The cap joins a drone motor's magnet ring to its shaft and propeller, and must draw cooling air up through the motor in either sense of rotation. Heights are from the motor's mounting face.

- Propeller: seat at 31.6, four M3 on a 12 mm circle, screws entering 5 mm.
- Shaft: 6.03 mm, with a flange 7.3 mm across at 30.1 to 31.1 that clamps the cap down with 1 kN onto an 8 mm shim at 23.5.
- Steel ring: bore 44.2, outside 47.4, top end at 23.4.
- Fourteen magnets in that ring: 6.4 wide, inner radius 20.75, tops at 21.6. They need spacing and driving.
- Fixed column: 17.97 mm, ending at 23.0, with a bearing in its mouth to shelter from rain.
- Fixed coil ends: 11.4 to 19.1 mm radius, up to 25.1.

Torque is 1.2 N m, thrust 37 N, speed 10,600 rpm, temperature -20 to 100 °C. We build 3,000 a year.

Low mass at 10,600 rpm points to aluminium. I turn the cap from 6061-T6 bar, with spigot and shaft bore in one set-up so that the ring runs true, then mill the fan and fingers and anodise it.

Seven vanes, 2 mm thick, join hub and rim. They are radial, so both senses of rotation work alike.

The spigot is 44.15 mm. At 100 °C it outgrows the steel by 44.2 x 11e-6 x 80 = 0.039 mm, within the nominal 0.05 mm of play. Fourteen fingers, 3 mm long, stand between the magnets with 0.1 mm a side. Each takes about 1.2 / 14 / 0.021 = 4 N.

A skirt of 18.8 mm bore hangs 0.8 mm below the column's top and clears it by 0.4 mm, which keeps rain off the bearing. The propeller threads are 5.2 mm deep, and their drill points stop 1.1 mm short of the hub's underside.

The part in CadQuery (millimetres):

```python
"""Rotor cap."""

import math
import cadquery as cq

MOTOR_D = 47.4
FLAT_D = 31.5  # propeller seat; a shallow cone runs from it to the rim
RIM_HEIGHT = 5.4
RIM_GROOVES = (1.4, 3.4)  # from the cone's edge to the middle of each groove
RIM_GROOVE_W = 0.8
RIM_GROOVE_DEPTH = 0.4
RIM_GAP = 0.7  # between the base and the turning ring; the cooling air enters here
LEAD_IN = 0.3
M3 = 3.0
M3_PITCH = 0.5
M3_MOUTH = 3.4  # countersink on the tapped holes
SHAFT_D = 6.0
BASE_CONE = 2.6
BASE_TOP = BASE_CONE + RIM_HEIGHT
COLUMN_TOP = 23.0
RING_Z = BASE_TOP + RIM_GAP
RING_LENGTH = 14.7
RING_BORE = 44.2  # a wall of 1.6 carries the warm magnets' flux at 1.6 T, below the steel's knee
POLES = 14
MAGNET_W = 6.4
CAP_Z = RING_Z + RING_LENGTH
CAP_RIM_TOP = CAP_Z + RIM_HEIGHT
CAP_TOP = 31.6  # propeller seat
SPIGOT_D, SPIGOT_LENGTH = RING_BORE - 0.05, 1.8  # bonded into the ring; the play takes the coats and the cap's growth when hot
SPIGOT_Z = CAP_Z - SPIGOT_LENGTH
CAP_BORE = 42.2  # just clear of the fan's edge
FINGER_LENGTH = 3.0  # fingers on the spigot space the magnets and take their torque
FINGER_Z = SPIGOT_Z - FINGER_LENGTH
MAGNET_SEAT_W = MAGNET_W + 0.2
SHIM_T = 0.5
HUB_D, HUB_Z = 20.8, COLUMN_TOP + SHIM_T
SKIRT_BORE, SKIRT_Z = 18.8, 22.2  # overlaps the column and keeps water from the upper bearing
VANES, VANE_T, VANE_Z = 7, 2.0, 26.5  # radial, so that the fan works in both senses
FAN_D, FAN_INNER_D, FAN_ROOF_Z, FAN_CORNER = 42.0, 21.2, 30.2, 2.2
VENT_INNER_D = 30.0
PROP_CIRCLE, PROP_HOLES = 12.0, 4  # propeller pattern: 4 x M3 on 12
PROP_THREAD, PROP_DRILL = 5.2, 6.2  # depths
TAP_DRILL = M3 - M3_PITCH
DRILL_POINT = 118
PILOT_ROOT = 0.5
FLANGE_T = 1.0
FLANGE_BORE = 7.4
FLANGE_TOP = CAP_TOP - PILOT_ROOT
FLANGE_Z = FLANGE_TOP - FLANGE_T


def tapped_hole(thread, drill):
    """Half section of a blind M3 hole that goes in along +z: countersink, thread, drilled end and point."""
    sink, point = (M3_MOUTH - M3) / 2, TAP_DRILL / 2 / math.tan(math.radians(DRILL_POINT / 2))
    return [(0, 0), (M3_MOUTH / 2, 0), (M3 / 2, sink), (M3 / 2, thread), (TAP_DRILL / 2, thread), (TAP_DRILL / 2, drill), (0, drill + point)]


def rim_grooves(edge_z, way):
    return [edge_z + way * offset for offset in RIM_GROOVES]


def fan_passage(inner_d, bottom, top):
    """The room between two vanes, about +x, from inner_d out to the fan's edge."""

    def corner(radius, side):
        angle = side * (math.pi / VANES - math.asin(VANE_T / 2 / radius))
        return radius * math.cos(angle), radius * math.sin(angle)

    inner, outer = inner_d / 2, FAN_D / 2
    return (
        cq.Workplane("XY", origin=(0, 0, bottom))
        .moveTo(*corner(inner, -1))
        .lineTo(*corner(outer, -1))
        .threePointArc((outer, 0), corner(outer, 1))
        .lineTo(*corner(inner, 1))
        .threePointArc((inner, 0), corner(inner, -1))
        .close()
        .extrude(top - bottom)
        .edges("|Z")
        .fillet(FAN_CORNER)
    )


r, bore, spigot = MOTOR_D / 2, SHAFT_D / 2, SPIGOT_D / 2
cap = (
    cq.Workplane("XZ")
    .polyline([
        (bore, HUB_Z), (SKIRT_BORE / 2, HUB_Z), (SKIRT_BORE / 2, SKIRT_Z), (HUB_D / 2, SKIRT_Z), (HUB_D / 2, VANE_Z),
        (CAP_BORE / 2, VANE_Z), (CAP_BORE / 2, FINGER_Z), (spigot - LEAD_IN, FINGER_Z), (spigot, FINGER_Z + LEAD_IN),
        (spigot, CAP_Z), (r, CAP_Z), (r, CAP_RIM_TOP), (FLAT_D / 2, CAP_TOP),
        (FLANGE_BORE / 2, CAP_TOP), (FLANGE_BORE / 2, FLANGE_Z), (bore + LEAD_IN, FLANGE_Z), (bore, FLANGE_Z - LEAD_IN),
    ])
    .close()
    .revolve(360, (0, 0, 0), (0, 1, 0))
)
grooves = (
    cq.Workplane("XZ")
    .pushPoints([(r, z) for z in rim_grooves(CAP_RIM_TOP, -1)])
    .rect(2 * RIM_GROOVE_DEPTH, RIM_GROOVE_W)
    .revolve(360, (0, 0, 0), (0, 1, 0))
)
cap = cap.cut(grooves)

magnet_seats = (
    cq.Workplane("XY", origin=(0, 0, FINGER_Z))
    .polarArray(CAP_BORE / 2, 0, 360, POLES)
    .rect(2 * (r - CAP_BORE / 2), MAGNET_SEAT_W)
    .extrude(FINGER_LENGTH)
)
cap = cap.cut(magnet_seats)

for inner_d, bottom, top in ((FAN_INNER_D, VANE_Z, FAN_ROOF_Z), (VENT_INNER_D, FAN_ROOF_Z, CAP_TOP)):
    passage = fan_passage(inner_d, bottom, top)
    for i in range(VANES):
        cap = cap.cut(passage.rotate((0, 0, 0), (0, 0, 1), i * 360 / VANES))

hole = (
    cq.Workplane("XZ")
    .polyline([(x, CAP_TOP - z) for x, z in tapped_hole(PROP_THREAD, PROP_DRILL)])
    .close()
    .revolve(360, (0, 0, 0), (0, 1, 0))
)
prop_holes = (
    cq.Workplane("XY")
    .polarArray(PROP_CIRCLE / 2, 0, 360, PROP_HOLES)
    .eachpoint(lambda loc: hole.val().moved(loc))
)
cap = cap.cut(prop_holes)

result = cap
```
